The gimbal camera hangs under the drone's nose deck on rubber dampers, and I need the plate between the two. Datum is the camera's vertical axis, with y to the rear.

Six dampers hang from the deck at x = ±38 mm and y = -28, 0 and 28 mm. Each snaps into a 7 mm hole in a 2 mm plate and keeps it 12 mm below the deck. The camera weighs 205 g and has two M3 threads in its top, at x = 0, y = ±13 mm.

Three leads come down through the deck at x = 14, y = 83 mm and run forward to the camera's back, so leave them a way past the plate. The deck is 136 mm wide. The plate sits outdoors in drizzle and vibration. Yearly need: 2,000.

With only 2 N hanging on it, the plate needs no metal. Phenolic laminate, 2 mm thick to suit the dampers, is light and doesn't rust; the plate weighs less than 40 g. Routing gives the outline and all holes in one set-up, with no mould to pay for.

The shape is an H. Two rails, 36 mm wide and 136 mm long with round ends, take three dampers each. A bridge 84 mm long joins them and carries the camera on two 3.4 mm holes. Behind the bridge a gap 50 mm wide stays open between the rails, and the leads, which come down just behind it, pass below the plate without touching an edge.

The inner corners have a 6 mm radius, which a router cutter can follow and where a crack is less likely to start. Over both rails the plate is 122 mm wide, inside the deck's edges.

CAD program (FreeCAD, mm):

```python
"""Camera plate. Two round-ended rails on the dampers, and a bridge for the camera."""

import FreeCAD as App
import Part
from FreeCAD import Vector

CLEAR = {3: 3.4, 4: 4.5, 5: 5.5}
PLATE_T = 2
DAMPER_HOLE = 7
CAMERA_Y = -243
CAMERA_PLATE = (100, 84)
CAMERA_PITCH = 26
CAMERA_RAIL, CAMERA_RAIL_X = (136, 36), 43
CAMERA_DAMPERS = [(x, CAMERA_Y + y) for x in (-38, 38) for y in (-28, 0, 28)]
CAMERA_SCREWS = [(0, s * CAMERA_PITCH / 2) for s in (-1, 1)]


def rail(x):
    length, width = CAMERA_RAIL
    r = width / 2
    h = length / 2 - r
    wire = Part.Wire([
        Part.LineSegment(Vector(x + r, -h, 0), Vector(x + r, h, 0)).toShape(),
        Part.Arc(Vector(x + r, h, 0), Vector(x, h + r, 0), Vector(x - r, h, 0)).toShape(),
        Part.LineSegment(Vector(x - r, h, 0), Vector(x - r, -h, 0)).toShape(),
        Part.Arc(Vector(x - r, -h, 0), Vector(x, -h - r, 0), Vector(x + r, -h, 0)).toShape(),
    ])
    return Part.Face(wire).extrude(Vector(0, 0, PLATE_T))


plate = Part.makeBox(*CAMERA_PLATE, PLATE_T, Vector(-CAMERA_PLATE[0] / 2, -CAMERA_PLATE[1] / 2, 0))
plate = plate.multiFuse([rail(-CAMERA_RAIL_X), rail(CAMERA_RAIL_X)]).removeSplitter()

# upright edges where the bridge meets the rails
corners = [e for e in plate.Edges
           if abs(e.CenterOfMass.z - PLATE_T / 2) < 0.01
           and abs(abs(e.CenterOfMass.y) - CAMERA_PLATE[1] / 2) < 0.01
           and abs(e.CenterOfMass.x) < CAMERA_RAIL_X]
plate = plate.makeFillet(6, corners)

holes = [Part.makeCylinder(DAMPER_HOLE / 2, PLATE_T + 2, Vector(x, y - CAMERA_Y, -1)) for x, y in CAMERA_DAMPERS]
holes += [Part.makeCylinder(CLEAR[3] / 2, PLATE_T + 2, Vector(x, y, -1)) for x, y in CAMERA_SCREWS]
plate = plate.cut(holes)

result = plate
Part.show(result)
```
